We need the outer shell of a walking toy robot's left leg, 100,000 a year. Take the hip axle's centre at the seam as datum.

The leg rocks 6 degrees each way on a 3 mm axle. A second axle lies 8 mm behind it. Both end 2 mm outside the seam and must not creep further. From 3.5 mm above the hip the torso's skirt hangs 4.6 mm outside the seam.

The ankle's 3 mm pin lies 96.5 mm down and ends 15 mm outside the seam. The foot's lug round it reaches 8.7 mm out. A flat link, 2 mm thick and centred on the seam, runs from the rear axle down to the foot, 8 mm behind the ankle. It is slender and must not buckle.

The inner half passes 2.3 × 8 mm screws at 19.7 back, 81 down; 24.3 forward, 86 down; and 14.3 forward, 16 down. Each has a 4.7 mm recess, 0.9 deep. The leg carries up to 6.4 N and falls from 0.85 m.

Thigh, knee and shin are one 2 mm ABS shell, injection moulded and parted at the seam. The knee doesn't move, so it is moulded solid with the rest. The gate lies behind the ankle.

Round the hip the shell is a flat barrel of 14 mm radius that reaches 4.2 mm outwards, so it swings inside the skirt with 0.4 mm to spare. The inside of its 2 mm wall, 2.2 mm outside the seam, stands across the ends of both axles and stops them after 0.2 mm of creep.

The ankle pin sits in a bore that narrows 15.2 mm outside the seam and so stops it, in a boss whose face is 8.9 mm out. That leaves the foot's lug 0.2 mm.

Two ribs stop 0.3 mm short of the link, 10 and 48 mm below the hip, so it can't bow far enough to buckle. Two more ribs beside its top eye hold it in line while the axle is pushed in.

Three bosses with 4.5 mm spigots meet the inner half's recesses.

The part in FreeCAD (millimetres):

```python
"""Left leg outer. X is forward, Y outward from the seam, Z up; the hip axle's centre at the seam lies at (-4.3, 0, 124)."""

import math
import FreeCAD as App
import Part
from FreeCAD import Vector

WALL, DRAFT, BOSS_DRAFT, PIN_DRAFT, RIB = 2, 1.5, 0.9, 0.65, 1.2
PILOT_D = 1.8
BOSS_D, SPIGOT = 4.6, 0.8
LEG_CRANK = (-4.3, 146.2)
ROD_D = 3
LEVEL_LINK_T = 2
LEG_Y = 27
HIP, HIP_R = (LEG_CRANK[0], 124), 14
ANKLE = (HIP[0], 27.5)
LEVEL_OFFSET = -8
THIGH = [(87.8, -15, 16, 0.87, 3.2), (95, -19, 20.5, 1, 3.2), (110, -20, 22, 1, 3.2), (121, -19.5, 21, 1, 3.2), (125, -18.5, 19.5, 0.92, 3.2)]  # half width as a share of THIGH_WIDTH
THIGH_WIDTH = 10.5
KNEE = [(58, -18, 17, 13, 3), (72, -18, 17.5, 13, 3), (94, -17.5, 16.5, 9, 3)]
KNEE_DOME = [(60.5, -12, 4, 17, 4), (66, -15.5, 8, 18.5, 3.8), (75, -17.5, 11, 18.5, 3.6), (85, -15.5, 9.5, 17, 3.6), (93, -10, 4, 13.2, 3.4)]
KNEE_PAD = [(54, 0, 25, 14, 3), (62, 0, 25, 12.5, 3), (70, 0, 26, 10, 3), (76, 4, 24.5, 6, 3)]
SHIN = [(10.5, -36, 38, 23.5, 2.8), (24, -35, 37, 23, 2.8), (32, -34, 36, 22.3, 2.7), (42, -31, 33, 20.5, 2.6), (52, -25.5, 28, 18, 2.6), (62, -19, 21, 14.5, 2.6), (68, -16, 15, 11, 2.6)]
SHIN_HEM = [(-45, 28), (-20, 26), (12, 26), (45, 33.5), (45, 75), (-45, 75)]
SHIN_PLATE = [(-4, 11.5, 17), (17, 27), (9, 44, 30), (7, 63), (-15, 63), (-17, 48, 30), (-28, 28)]
ANKLE_CAP = [(18, -9, 0, 24.8, 2.6), (25, -12.5, 3.5, 27, 2.7), (33, -15.5, 6.5, 29, 3), (39.5, -16.5, 7.5, 30, 3.2), (46, -14.5, 5.5, 26.5, 3.4), (53, -10, 1, 19.5, 3.5)]
LEG_SCREWS = [(-24, 43), (20, 38), (10, 108)]
ANKLE_PIN_L = 30
HIP_AXLE_L = 58


def spot(u, v, h):
    """Outlines are drawn across Y, in (X, Z)."""
    return Vector(u, h, v)


def oblong(u0, u1, v0, v1, radius=0):
    return [(u0, v0, radius), (u1, v0, radius), (u1, v1, radius), (u0, v1, radius)]


def mitres(outline):
    """For each corner, how it moves when all sides move in by 1, and whether it is convex."""
    points = [Vector(*p[:2]) for p in outline]
    turn = math.copysign(1, sum(a.cross(b).z for a, b in zip(points, points[1:] + points[:1])))
    for before, here, after in zip(points[-1:] + points, points, points[1:] + points[:1]):
        a, b = (here - before).normalize(), (after - here).normalize()
        yield Vector(-a.y - b.y, a.x + b.x) * (turn / (1 + a.dot(b))), math.copysign(1, a.cross(b).z * turn)


def inset(outline, by):
    by = by if isinstance(by, list) else [by] * len(outline)
    return [(p[0] + m.x * d, p[1] + m.y * d, max(p[2] - convex * d, 0.2) if p[2:] and p[2] else 0) for p, (m, convex), d in zip(outline, mitres(outline), by)]


def stripe(path, width):
    """The outline of a band along a line of points."""
    points = [Vector(*p) for p in path]
    ways = [(b - a).normalize() for a, b in zip(points, points[1:])]
    across = [Vector(-a.y - b.y, a.x + b.x) * (width / 2 / (1 + a.dot(b))) for a, b in zip(ways[:1] + ways, ways + ways[-1:])]
    return [(q.x, q.y) for q in [p + n for p, n in zip(points, across)] + [p - n for p, n in zip(points, across)][::-1]]


def ring(outline, height):
    """A closed wire of lines and corner arcs; height is a number or a function of (u, v)."""
    lift = lambda p: spot(p.x, p.y, height(p.x, p.y) if callable(height) else height)
    points, bends = [Vector(*p[:2]) for p in outline], []
    for before, here, after, given in zip(points[-1:] + points, points, points[1:] + points[:1], outline):
        radius = given[2] if given[2:] else 0
        if not radius:
            bends.append([here])
            continue
        a, b = (before - here).normalize(), (after - here).normalize()
        half = math.acos(max(-1, a.dot(b))) / 2
        reach = radius / math.tan(half)
        bends.append([here + a * reach, here + (a + b).normalize() * (radius / math.sin(half) - radius), here + b * reach])
    edges = []
    for bend, following in zip(bends, bends[1:] + bends[:1]):
        if bend[1:]:
            edges.append(Part.Arc(*map(lift, bend)).toShape())
        edges.append(Part.LineSegment(lift(bend[-1]), lift(following[0])).toShape())
    return Part.Wire(edges)


def slab(outline, top, wall=0, base=0, bevel=0, edge=0, draft=DRAFT, slope=(0, 0), at=None):
    """A drafted block from base to top. The outline holds at height `at` (the base if not given); the top may slope from the first corner,
    and has a bevel or a rounded edge. With wall: the room inside it, open at the base."""
    way, lean, at = math.copysign(1, top - base), math.tan(math.radians(draft)), base if at is None else at
    first, outline = outline[0], inset(outline, wall)
    base, top = base - way * (wall > 0), top - way * wall * math.hypot(1, *slope)
    bevel, edge = max(bevel - 0.6 * wall, 0), edge - wall
    level = lambda drop: lambda u, v: top - way * drop + slope[0] * (u - first[0]) + slope[1] * (v - first[1])
    shoulder = inset(outline, [way * lean * (level(bevel)(*p[:2]) - at) / (1 - way * lean * (slope[0] * m.x + slope[1] * m.y)) for p, (m, _) in zip(outline, mitres(outline))])
    rings = [ring(inset(outline, way * lean * (base - at)), base), ring(shoulder, level(bevel))]
    if bevel:
        rings.append(ring(inset(shoulder, bevel), level(0)))
    block = Part.makeLoft(rings, True, True)
    if edge > 0.2:
        crown = max(block.Faces, key=lambda f: way * f.CenterOfMass.y)
        block = block.makeFillet(edge, crown.Edges)
    return block


def pocket(outline, floor, mouth, draft=DRAFT):
    """A recess that has its outline at the floor and widens to its mouth."""
    return slab(outline, mouth, base=floor, draft=-draft)


def peg(at, d, base, top, draft=0.5):
    """A round boss or core pin of diameter d at its base; a negative draft widens it."""
    return Part.makeCone(d / 2, d / 2 - (top - base) * math.tan(math.radians(draft)), top - base, spot(*at, base), Vector(0, 1, 0))


def turned(at, profile):
    """A body of revolution about a line along Y, from a profile of (radius, height)."""
    points = [spot(at[0], at[1] - r, h) for r, h in profile]
    return Part.Face(Part.makePolygon(points + points[:1])).revolve(spot(*at, 0), Vector(0, 1, 0), 360)


def even(rows, count):
    """Rows at even steps, on curves that pass through the given ones and never overshoot them."""
    steps = [math.hypot(b[0] - a[0], max(abs(v - u) for u, v in zip(a[1:4], b[1:4]))) for a, b in zip(rows, rows[1:])]
    rates = [[(v - u) / h for u, v in zip(a, b)] for a, b, h in zip(rows, rows[1:], steps)]
    slopes = [rates[0], *([2 * p * q / (p + q) if p * q > 0 else 0 for p, q in zip(a, b)] for a, b in zip(rates, rates[1:])), rates[-1]]
    for i in range(count):
        s, k = i * sum(steps) / (count - 1), 0
        while k < len(steps) - 1 and s > steps[k]:
            s, k = s - steps[k], k + 1
        t, h = s / steps[k], steps[k]
        yield [(1 + 2 * t) * (1 - t) ** 2 * a + t * (1 - t) ** 2 * h * p + t * t * (3 - 2 * t) * b + t * t * (t - 1) * h * q for a, b, p, q in zip(rows[k], rows[k + 1], slopes[k], slopes[k + 1])]


def spline(points, ways):
    """A smooth cubic curve that passes the points at parameters 0, 1, 2..., with the given derivatives at its two ends."""
    n = len(points) - 1
    slopes, shares = [ways[0]], [0]
    for i in range(1, n):
        share = 1 / (4 - shares[-1])
        slopes.append(((points[i + 1] - points[i - 1]) * 3 - slopes[-1]) * share)
        shares.append(share)
    slopes.append(ways[1])
    for i in range(n - 1, 0, -1):
        slopes[i] = slopes[i] - slopes[i + 1] * shares[i]
    poles = [points[0], points[0] + slopes[0] * (1 / 3)]
    for i in range(1, n):
        poles.append((points[i] + slopes[i] * (1 / 3)) * 2 - (points[i + 1] - slopes[i + 1] * (1 / 3)))
    poles += [points[n] - slopes[n] * (1 / 3), points[n]]
    curve = Part.BSplineCurve()
    curve.buildFromPolesMultsKnots(poles, [4] + [1] * (n - 1) + [4], [float(k) for k in range(n + 1)], False, 3)
    return curve.toShape()


def hull(rows, wall=0):
    """A smooth half body on the parting plane, lofted through rows (place, from, to, height, fullness) that follow one another along v.
    Its sides and ends have draft. With wall: the room inside it (or a skin round it, if negative)."""
    near = [(rows[max(k - 1, 0)], rows[min(k + 1, len(rows) - 1)]) for k in range(len(rows))]
    thick = lambda k, i: wall * min(math.hypot(1, (near[k][1][i] - near[k][0][i]) / (near[k][1][0] - near[k][0][0])), 1.5)
    ends = {0: wall, len(rows) - 1: -wall} if wall > 0 else {}
    rows = [(r[0] + ends.get(k, 0), r[1] + thick(k, 1), r[2] - thick(k, 2), r[3] - thick(k, 3), r[4]) for k, r in enumerate(rows)]
    rows, base, lean, wires = list(even(rows, 2 * len(rows) - 2)), -(wall > 0), math.tan(math.radians(DRAFT)), []
    for s, a, b, high, n in rows:
        tilt = lean * (rows[0][0] + rows[-1][0] - 2 * s) / (rows[-1][0] - rows[0][0])
        place = lambda w, h: spot(w, s + tilt * h, h)
        turns = [k * math.pi / 200 for k in range(201)]
        rise = [(high - base) * math.sin(t) ** (2 / n) if 0 < k < 200 else 0 for k, t in enumerate(turns)]
        fine = [((a + b) / 2 + ((b - a) / 2 - lean * r) * math.copysign(abs(math.cos(t)) ** (2 / n), math.cos(t)), base + r) for t, r in zip(turns, rise)]
        run = [0]
        for p, q in zip(fine, fine[1:]):
            run.append(run[-1] + math.dist(p, q))
        points = [place(*fine[0])]
        for k in range(1, 12):
            d = run[-1] * k / 12
            i = sum(r <= d for r in run) - 1
            p, q = place(*fine[i]), place(*fine[i + 1])
            points.append(p + (q - p) * ((d - run[i]) / (run[i + 1] - run[i])))
        points.append(place(*fine[-1]))
        ways = [(place(-lean, way) - place(0, 0)).normalize() * (run[-1] / 12) for way in (1, -1)]
        wires.append(Part.Wire([spline(points, ways), Part.LineSegment(points[-1], points[0]).toShape()]))
    return Part.makeLoft(wires, True, False, False, 8)


def bosses(places, base=-2):
    return [peg(at, BOSS_D, base, 45, -BOSS_DRAFT) for at in places]


def pilot(at, depth):
    return peg(at, PILOT_D + 6 * math.tan(math.radians(PIN_DRAFT)), -3, depth, PIN_DRAFT)


def pin_hole(at, d, mouth, floor, seat=3):
    """A cored hole that leads a pin into a straight seat of diameter d at its far end."""
    lead = floor - mouth - seat
    return turned(at, [(0, mouth), (d / 2 + lead * math.tan(math.radians(PIN_DRAFT)), mouth), (d / 2, floor - seat), (d / 2, floor), (0, floor)])


def spigots(places):
    r = BOSS_D / 2 - 0.05
    return [turned(at, [(PILOT_D / 2, 0), (r, 0), (r, 0.3 - SPIGOT), (r - 0.3, -SPIGOT), (PILOT_D / 2 + 0.2, -SPIGOT), (PILOT_D / 2, 0.3 - SPIGOT)]) for at in places]


def rib(path, tip, width=RIB):
    """A rib that comes down from the shell's crown to the height tip."""
    return slab(stripe(path, width), 45, base=tip, draft=-BOSS_DRAFT)


def thigh(wall=0):
    return hull([(z, a, b, w * THIGH_WIDTH, n) for z, a, b, w, n in THIGH], wall)


def leg_forms(wall=0):
    barrel = 4.2
    return [thigh(wall), hull(KNEE, wall), hull(KNEE_DOME, wall), hull(KNEE_PAD, wall),
            peg(HIP, 2 * (HIP_R - wall), -(wall > 0), barrel - wall, DRAFT),
            slab([(-22.5, 101), (-10, 101), (-10, 124.3), (-21, 124.3), (-22.5, 121)], 8, wall, bevel=2),  # back of the thigh
            slab([(-35.3, 28.5), (-20, 28), (-20, 50), (-27, 50), (-33.5, 43), (-35.3, 33)], 8.5, wall, bevel=2),  # calf
            slab(oblong(-21, -12, 59, 68, 3), 7, wall, edge=2),  # tendon
            hull(SHIN, wall - 2).common(slab(SHIN_PLATE, 40, wall, at=22)),
            hull(ANKLE_CAP, wall).common(slab(oblong(-30, 30, 10, 60), 40, base=8)),  # ankle cap
            slab([(-10, 101, 2), (14, 97.5, 2), (13.5, 121, 2), (-7, 121, 2)], 12.8, wall * 1.3, base=4, bevel=1, at=10)]  # thigh panel


def leg_skin():
    skin = hull(SHIN).common(slab(SHIN_HEM, 40))
    skin = skin.fuse(leg_forms()).removeSplitter()
    skin = skin.fuse([slab(oblong(15, 19.4, h - 1.25, h + 1.25, 0.8), 6.3, bevel=0.6) for h in (79.5, 83, 86.5)])  # ribs over the knee
    skin = skin.fuse(thigh(-1.2).common(slab(oblong(-25, -8, 94.5, 99.5), 20)))  # band behind it
    skin = skin.fuse(slab(oblong(-6.5, 6, 90, 101), 11.6, base=5, bevel=0.8))
    skin = skin.fuse(hull(KNEE_DOME, -1).common(slab([(-7.5, 67, 1), (1.5, 67, 1), (1.5, 82), (-7.5, 82)], 30, base=8, at=18)))  # tongue on the knee
    skin = skin.removeSplitter()
    skin = skin.cut(pocket([(-7, 85.5, 1.5), (2.5, 85.5, 1.5), (2.5, 91), (-7.5, 91)], 12, 25).cut(hull(KNEE_DOME, 0.5)))  # panel over it
    skin = skin.fuse(hull(KNEE_PAD, -1.5).common(slab([(10, 62), (18, 61), (18.5, 72), (12, 73)], 30, base=4, at=12)))  # cheek of the knee pad
    skin = skin.cut([pocket([(-6, 108.5, 1), (10.3, 102.5, 1), (10, 118.5, 1), (-4.3, 118.5, 1)], 11.8, 15),
                     slab([(-10, 59.5), (2, 59.5), (0, 53.5), (-8, 53.5)], 15.9, base=30, slope=(0, -0.33), at=18),
                     pocket(oblong(-15, 6, 39.5, 40.5), 15, 35, 0.6).cut([hull(ANKLE_CAP, 0.5), hull(SHIN, -2.3)])])
    skin = skin.fuse([peg((5.3, 115.5), 2.6, 11.3, 12.6, 10),
                      slab(oblong(7, 11, 109.5, 113.5), 12.4, base=11.3),
                      slab(oblong(-5.8, -2.2, 53, 61), 18.4, base=15.5, bevel=0.6)])
    return skin.removeSplitter()


def leg_room():
    x, z = HIP
    room = hull(SHIN, WALL).fuse(leg_forms(WALL)).removeSplitter()
    inside = [peg(ANKLE, ROD_D + 2.4, 8.9, 40, -BOSS_DRAFT), *[rib([(-22, h), (-7, h)], LEVEL_LINK_T / 2 + 0.3) for h in (76, 114)]]  # the ribs keep the link from buckling
    eye, clear = x + LEVEL_OFFSET, ROD_D / 2 + 1.8
    inside += [rib([(a, z), (b, z)], -2, 2) for a, b in ((eye - 12, eye - clear), (eye + clear, x - 2))]  # its top eye lies between these, in line with the axle
    relief = peg(ANKLE, ROD_D - 0.6, 14, 25.3, PIN_DRAFT)
    backing = slab([(-11.5, 62.5), (3.5, 62.5), (1.5, 52), (-9.5, 52)], 13.2, base=30, slope=(0, -0.33), draft=-1, at=18)
    stop = rib([(eye - clear - 1, z), (x + ROD_D / 2, z)], HIP_AXLE_L / 2 - LEG_Y + 0.3)  # lies wholly within the barrel's wall, which itself keeps both axles from wandering
    room = room.cut([*inside, backing, stop, *bosses(LEG_SCREWS)])
    return room.fuse([relief, pin_hole(ANKLE, ROD_D + 0.05, 8, ANKLE_PIN_L / 2 + 0.2), *[pilot(at, depth) for at, depth in zip(LEG_SCREWS, (11, 16, 9.5))]])


def make_left_leg_outer():
    """A half shell: its skin less the room inside, with the spigots that reach into its mate."""
    return leg_skin().cut(leg_room()).fuse(spigots(LEG_SCREWS)).removeSplitter()


result = make_left_leg_outer()
Part.show(result)
```
